- Holds the lower grip lug of an NH3 fuse in the hinged cover of a fuse switch, and pulls the fuse out of its contacts when the cover opens.
- Datum: x from the fuse's centreline, y up from its middle.
- Seat: flat plastic rear face, from y = -50 to -14.5 mm. A throat for the lug's head runs through it, 12 mm wide and flaring to 21 mm at the top edge.
- Screws: two countersunk tapping screws ISO 7050 2.9x13, heads 5.5 mm across, in bosses of the seat at x = ±11.5, y = -41 mm.
- Lug: the neck is 6 mm wide and rests between y = -28.3 and -37.8, as the upper lug locates the fuse. The head enters from behind near the top, slides down, and then bears on the part's front face.
- The fuse's shoulder slides along the part's rear face.
- Load: 400 N at the handle means 400 x 254.5 / 230 / 3 = 148 N of friction per blade. Levered about the upper lug, the lower blade gives 148 x 93 / 65 = 212 N rearwards.
- Indoor switchboard, -25 to +55 °C.
- 36,000 a year.

A plastic slot edge would wear and creep under the lug, so the edge is steel: S355 sheet, blanked and zinc-plated.

The slot is 6.6 mm wide for the 6 mm neck. It ends at y = -38.3, 0.5 mm below the lowest lug, so this end never locates the fuse. Above, it widens to 13 mm to pass the head, then to 21 mm at the open edge.

Two countersunk screws at x = ±11.5, y = -41 hold the plate to the seat. A nominal lug pulls 8.5 mm above them. Across the countersinks 23.2 mm of width remains, so bending reaches 212 x 8.5 / (23.2 x 1.5² / 6) = 207 MPa, against a yield of 355. A 1 mm sheet would reach 466 MPa and yield.

The plate covers the seat's full height, 35.5 mm, so the sliding fuse meets no step. The screw heads lie below the rear face for the same reason. A 4.2 mm pilot hole positions the strip in the die.

CAD program (build123d, mm):

```python
"""Lower lug plate."""

from functools import cache
from build123d import *

PLAY = 0.3
DRAFT = 0.55
LUG_SLOT = 3.3
SEAT_TOP = -14.5
SEAT_BACK = 25.5
PLATE_T = 1.5
LOWER_SLOT = -38
LOWER_SCREW = (11.5, -41)
PLATE_HOLE = 4.2
PLATE_SINK = 6.4


def rect(x0, x1, y0, y1):
    return [(x0, y0), (x1, y0), (x1, y1), (x0, y1)]


def both(side):
    """The whole of a symmetric outline, from its right side."""
    return [(-x, y) for x, y in reversed(side)] + list(side)


def drafted(sketch, amount, mode=Mode.ADD, angle=DRAFT):
    """Extrudes a sketch, narrowing it by the draft."""
    plane = sketch.workplanes[0]
    way = plane.z_dir * amount
    blocks = [Solid.extrude(face, way) for face in sketch.sketch.faces()]
    if angle:
        blocks = [b.draft(b.faces() - b.faces().filter_by(plane), Plane(plane.origin, z_dir=way), angle) for b in blocks]
    add(blocks, mode=mode)


def posts(places, d, root, tip, mode=Mode.ADD, angle=DRAFT):
    """Round bosses or holes, d across at the root."""
    with BuildSketch(Plane.XY.offset(root)) as plan:
        with Locations(*places):
            Circle(d / 2)
    drafted(plan, tip - root, mode, angle)


def countersinks(places, d, sink, face, depth, flip=180):
    """Holes countersunk from z = face: the rear one, or with no flip the front."""
    with Locations(*[Location((x, y, face), (flip, 0, 0)) for x, y in places]):
        CounterSinkHole(d / 2, sink / 2, depth, 90)


CUT = Mode.SUBTRACT


def lug_slot(end, mouth, *beyond):
    return both([(LUG_SLOT, end - PLAY), (LUG_SLOT, mouth - 2), (6.5, mouth + 1), *beyond])


@cache
def make_lower_lug_plate():
    """It covers the seat's full height, so that the fuse's shoulder meets no step."""
    with BuildPart() as plate:
        with BuildSketch(Plane.XY.offset(SEAT_BACK)):
            Polygon(*rect(-18, 18, -50, SEAT_TOP), align=None)
            Polygon(*lug_slot(LOWER_SLOT, -26, (6.5, -22), (10.5, SEAT_TOP)), align=None, mode=CUT)
            fillet(vertices(), 1)
        extrude(amount=-PLATE_T)
        posts([(0, LOWER_SLOT - 6)], PLATE_HOLE, SEAT_BACK, SEAT_BACK - PLATE_T, CUT, 0)  # pilot hole
        countersinks(both([LOWER_SCREW]), PLATE_HOLE, PLATE_SINK, SEAT_BACK - PLATE_T, PLATE_T)
    return plate.part


result = make_lower_lug_plate()
```
